- Part: side wall of a robot's welded lower arm, one on the left and one on the right, 20 a year.
- Datum: the shoulder axis, with heights measured up the arm and depths from its centreline.
- Front: a 10 mm steel plate, whose inner face lies 52 mm ahead of the centreline.
- Between the walls, and welded to both: a 10 mm back plate, whose rear face lies 26 mm behind the centreline up to 525 mm and then slopes 18° forward to the front plate; and two 10 mm diaphragms, at 310 to 320 and 505 to 515 mm.
- Top: the elbow ears' lower edges, at 745 mm, 124 wide about the centreline and 30 thick.
- Bottom: on the left, a foot ends at 205 mm, its rear edge 45 mm behind the centreline. On the right, the wall must swing over fixed parts that reach up to 187 mm from the axis.
- Load on each wall in a crash: 2,770 N·m of fore-and-aft bending at 310 mm, falling evenly to zero at 850 mm.
- The arm is carried by its own motor, so mass counts.

Fore-and-aft bending wants depth, so the wall is a flat 10 mm plate on edge, laser-cut from S355 and welded to its neighbours.

It runs from 205 to 745 mm. The lower end passes the fixed parts with 18 mm to spare. The front edge butts on the front plate, and the rear edge lies 62 behind the centreline, flush with the ears. At the bottom a 45° corner brings it in to the foot's 45.

Two slots, 32 wide, lie on the centreline, where bending stresses the plate least. They save about 0.6 kg. At the lower slot's start, 345 mm up, the moment is 2,590 N·m and the slotted section has 20,300 mm³, which gives 128 MPa without help from front or back. The slots' corners have a radius of 4. Between the slots the wall stays whole for the upper diaphragm and the back plate's bend. The upper slot breaks the back plate's rear seam for about 36 mm, where the moment is down to 1,180 N·m.

Both walls are alike, so one program cuts left and right.

The model, in FreeCAD:

```python
"""Arm side."""

import FreeCAD as App
import Part
from FreeCAD import Vector

ARM = 850
PLATE = 10
ARM_D = 124
ARM_STEP = 205
ARM_SLOTS, ARM_SLOT_W, SLOT_R = [(345, 485), (620, 733)], 32, 4
FOOT_BACK = 45
EAR_L = 105


def outline(*corners):
    """A plate's outline through corners (x, y), counter-clockwise."""
    points = [Vector(x, y, 0) for x, y in corners]
    return Part.Face(Part.makePolygon(points + points[:1]))


front, back = PLATE - ARM_D / 2, ARM_D / 2
side = outline(
    (front, ARM_STEP),
    (FOOT_BACK, ARM_STEP),
    (back, ARM_STEP + back - FOOT_BACK),
    (back, ARM - EAR_L),
    (front, ARM - EAR_L),
).extrude(Vector(0, 0, PLATE))

for low, high in ARM_SLOTS:
    slot = Part.makeBox(ARM_SLOT_W, high - low, PLATE, Vector(-ARM_SLOT_W / 2, low, 0))
    upright = [e for e in slot.Edges if e.BoundBox.ZLength > PLATE / 2]
    side = side.cut(slot.makeFillet(SLOT_R, upright))

result = side
Part.show(result)
```
